On a prosthetic split hook, this lining gives one aluminium finger its grip on wet glass, tool handles and oily parts, facing a mirror-image lining. With x from the plane where the finger tips meet, y forward from the hinge and z from the hook's middle plane, the floor of the finger's recess runs through (13.0, 56, −3.5), (14.0, 71, −8.4), (10.3, 86, −10.9), (3.6, 101.4, 3) and (1.0, 98, 23.8); it is about 8 mm wide at the start, 9 mm in the bend and 6 mm at the tip, and starts at a step with a 2 mm root radius. A 20 mm handle must fit between the two linings near y = 70 with the bare metal tips touching, and we need 3,000 a year.

Oil and dishwater call for nitrile rubber. It is pressed and cured onto the primed finger, so it bonds over the whole floor and follows the double curve without a loose strip to stretch and glue.

The lining is 1.5 mm thick along most of the bow. Near y = 70 its face then stands 12.5 mm from the centre plane, which leaves 25 mm between the pair for the 20 mm handle. Toward the step it thickens to about 2.5 mm and fills the rounded root, so no edge is left to lift.

The gripping face is nearly flat across, with rounded edges that run into the metal's outline. At the tip the rubber ends on the plane x = 0, flush with the metal. Standing any prouder, it would hold the bare tips apart.

The part in build123d (millimetres):

```python
"""Fixed lining. Its end lies flush with the bare tip's flat, so that the tips meet."""

import functools
import math
from build123d import *

TINE = (
    (34.6, 0, 0, 12.3, 6.6, 7, 7, 2),
    (35.8, 0, 0, 12.3, 4.8, 4.9, 5.1, 2),
    (38, -0.2, -3, 12.3, 3.9, 3.9, 4.2, 2),
    (41.5, -0.5, -7, 12.5, 3.7, 3.6, 4, 2),
    (49, -1.7, -12, 12.9, 3.6, 3.5, 3.9, 2.2),
    (56, -3.5, -16, 13.5, 3.7, 3, 4, 2.6),
    (63.5, -5.9, -19, 14.4, 3.8, 2.3, 4.2, 3.2),
    (71, -8.4, -18, 14.5, 4.1, 2, 4.3, 3.6),
    (78.5, -10.5, -11, 13.3, 4.3, 2, 4.5, 3.6),
    (86, -10.9, 6, 10.8, 4.3, 2, 4.6, 3.6),
    (93.3, -8.8, 28, 7.7, 4.3, 2, 4.6, 3.6),
    (98.7, -4, 55, 5.4, 4.3, 2, 4.5, 3.6),
    (101.4, 3, 78, 4.1, 4.2, 2, 4.2, 3.6),
    (102.1, 10.2, 92, 3.3, 4.1, 2.4, 3.9, 3.6),
    (100.9, 17.3, 106, 2.4, 4.1, 3.1, 3.5, 3.6),
    (98, 23.8, 121, 1.5, 3.9, 2.4, 3.1, 3.2),
    (96.5, 26, 125, 1, 3.4, 1.9, 2.7, 2.8),
    (95.5, 27.3, 126, 0.7, 2.2, 1.4, 1.8, 2.4),
    (95.1, 27.8, 126, 0.7, 0.5, 0.5, 0.5, 2),
)
LINED = TINE[5:16]
RECESS = 0.5  # from the widest line to the floor of the lining's recess
STEP_R = 2  # root of the step at the lining's start, where the finger is most stressed


def unit(turn, full):
    """The point of a rounded unit square at that angle. Fullness 2 is a circle, 5 nearly square."""
    c, s = math.cos(math.radians(turn)), math.sin(math.radians(turn))
    r = (abs(c) ** full + abs(s) ** full) ** (-1 / full)
    return r * c, r * s


def oval(row, web=0):
    """Points round one section of the finger: half round outside, fuller on the gripping side. web lengthens it toward the inside of the curl."""
    outward, inward, half, full = row[4:]
    corners = [unit(turn, 2.2 if 270 < turn < 450 else full) for turn in range(180, 540, 15)]
    return [station(row).from_local_coords((u * (outward if u > 0 else inward), v * (half if v > 0 else half + web))) for u, v in corners]


def station(row):
    """The plane of one finger section: x outward, z along the finger."""
    y, z, lean, x = row[:4]
    return Plane((x, y, z), x_dir=(1, 0, 0), z_dir=Vector(0, 1, 0).rotate(Axis.X, lean))


@functools.cache
def tine():
    with BuildPart() as part:
        loft([Face(Wire([Edge.make_spline(points, periodic=True, parameters=list(range(len(points) + 1)))])) for points in map(oval, TINE)])
    return part.part


@functools.cache
def recess():
    """The room on a finger's inner side that the lining fills."""
    with BuildPart() as part:
        loft([station(row) * Pos(-RECESS - 4, 0) * Face.make_rect(8, 14) for row in LINED])
        fillet(part.edges().sort_by_distance(station(LINED[0]).origin)[0], STEP_R)
    return part.part


with BuildPart() as part:
    add(tine())
    split(bisect_by=Plane.YZ, keep=Keep.TOP)
    add(recess(), mode=Mode.INTERSECT)

result = part.part
```
